- Fixed contact of one pole in a residual current device; passes 20 A from a silver tip to a round conductor.
- Datum: the device's middle (y), the rail's face (z), the pole's middle (x).
- Tip: 5 mm across, brazed on, its back at y −0.8, centred at z 26.5. The moving contact presses it toward −y with about 4 N.
- Behind it stands a plastic wall from y −2.0 to −3.5, its top at z 29.
- Conductor: 3 mm copper rod, ending upward at z 30.2, centred at y −5.5. In two poles it stands at x 0, in the others 4.5 mm to either side. It is welded on.
- Room between the pole's partitions: 16.5 mm; in the two outer poles 15.7 mm, as the device's side wall stands 7.45 mm from x 0.
- One shape must serve every pole; 8,000 a year.

The current has to climb over a wall, and the wall can also take the contact force. An angle of copper strip does both: one leg stands against the wall's front, the other hangs over its top.

The strip is 1.2 mm thick, which exactly fills the space between tip and wall, so the 4 N go straight into the wall. The upright leg runs from z 22 to the bend and is flat up to z 29, so the whole 5 mm tip lies on flat copper. The inside radius is 1.2 mm; the upper leg's underside is at z 30.2 and passes the wall's top with 1.2 mm to spare. It ends at y −7.5, half a millimetre past the conductor.

A width of 11 mm lets one piece serve all poles: a rod 4.5 mm off centre overhangs the edge by only 0.5 mm. The section, 13.2 mm², carries 1.5 A/mm². At 8,000 a year it is stamped and folded once.

The model, in CadQuery:

```python
"""RCD contact. It hangs over the base's wall."""

import cadquery as cq

band_w, band_t = 11, 1.2  # the copper strip's width and thickness
solenoid_at = (-2, 33.5)
pole_tip_z, pole_contact_y = 26.5, solenoid_at[0] + band_t
primary_ys = (-5.5, -25)
rcd_contact_z = 30.2

bottom_z, top_z = pole_tip_z - 4.5, rcd_contact_z + band_t
end_y = primary_ys[0] - 2
inner_y = pole_contact_y - band_t

result = (
    cq.Workplane("YZ")
    .polyline([
        (pole_contact_y, bottom_z),
        (pole_contact_y, top_z),
        (end_y, top_z),
        (end_y, rcd_contact_z),
        (inner_y, rcd_contact_z),
        (inner_y, bottom_z),
    ])
    .close()
    .extrude(band_w / 2, both=True)
    # the bend: inside radius band_t, outside radius 2 * band_t
    .edges(cq.selectors.NearestToPointSelector((0, inner_y, rcd_contact_z)))
    .fillet(band_t)
    .edges(cq.selectors.NearestToPointSelector((0, pole_contact_y, top_z)))
    .fillet(2 * band_t)
)
```
